Two of these side plates, one at each end of the shoulder actuator, carry a robot arm's upper link; that makes 20 a year. Both should be the same part.

Datum: the shoulder axis, x along the link.
- Driven side: 46 mm output disc with eight M3 threads on a 38 mm circle, the first on x. Two 4 mm dowels on that circle at 22.5° and 202.5°, and a 4 mm centre pin.
- Free side: a 46 mm idler disc with four M3 threads on the same circle, the first on x, and the same centre pin.
- Link: a cross-piece 59 mm high, from x = 44 to 53.5, fits between the plates. In each end it has M3 threads at x = 48.8, y = ±7 and ±21. At the driven end it also has 3 mm dowels at y = ±14.

All dowels stand 4.76 mm proud. The drive peaks at 70 N·m, and all of it enters on the driven side. The arm works outdoors.

All 70 N·m may pass through one plate, so I size it by its dowels. The two on the 38 mm circle carry 1.84 kN each. The two at the cross-piece are only 28 mm apart and carry 2.5 kN, which presses on the plate with 2,500 / (3 × 4.76) = 175 MPa. 6061-T6 takes that, even if the screws' friction is left out, and 4.76 mm of thickness uses the dowels' full length.

The outline is a half circle of 29.5 mm radius round the axis, carried on as a 59 mm wide strip to x = 53.5. It ends flush with the cross-piece's top, bottom and outer face.

It is laser-cut, but a laser edge won't locate a dowel. Those holes and the centre one are reamed in one set-up on the mill, 0.03 mm over the pins. Then it is tumbled and anodised, with the reamed holes plugged: an outdoor film of some 20 µm would close them by up to 0.02 mm, and the dowels could jam.

Both plates get all the holes. The free side uses every second screw on the circle, and one part serves both ends.

The part in CadQuery (millimetres):

```python
"""Shoulder plate."""

import cadquery as cq

PLATE = 4.76
HEAVY = 9.53
CLEAR = {3: 3.4}
PIN_SLIP = 0.03
HORN_PCD = 38
HORN_DOWEL = 4
PIN_D = 4
CLOCK_PIN_ANGLE = 22.5
LINK = (110, 59)
YOKE_DOWEL, YOKE_DOWELS = 3, (-14, 14)
YOKE_SCREWS = (-21, -7, 7, 21)
SHOULDER_YOKE_AT = 44

end = SHOULDER_YOKE_AT + HEAVY
yoke_x = SHOULDER_YOKE_AT + HEAVY / 2
r = LINK[1] / 2

plate = (
    cq.Workplane("XY")
    .moveTo(0, -r)
    .lineTo(end, -r)
    .lineTo(end, r)
    .lineTo(0, r)
    .threePointArc((-r, 0), (0, -r))
    .close()
    .extrude(PLATE)
)

# A side plate's holes: the horn's screw circle and dowels, screws and dowels for the link, and the centre pin.
plate = (
    plate.faces(">Z")
    .workplane(origin=(0, 0, 0))
    .polarArray(HORN_PCD / 2, 0, 360, 8)
    .hole(CLEAR[3])
    .pushPoints([(yoke_x, y) for y in YOKE_SCREWS])
    .hole(CLEAR[3])
    .pushPoints([(yoke_x, y) for y in YOKE_DOWELS])
    .hole(YOKE_DOWEL + PIN_SLIP)
    # Two dowels on the horn's screw circle clock the next link and carry its torque.
    .polarArray(HORN_PCD / 2, CLOCK_PIN_ANGLE, 360, 2)
    .hole(HORN_DOWEL + PIN_SLIP)
    .pushPoints([(0, 0)])
    .hole(PIN_D + PIN_SLIP)
)

result = plate
```
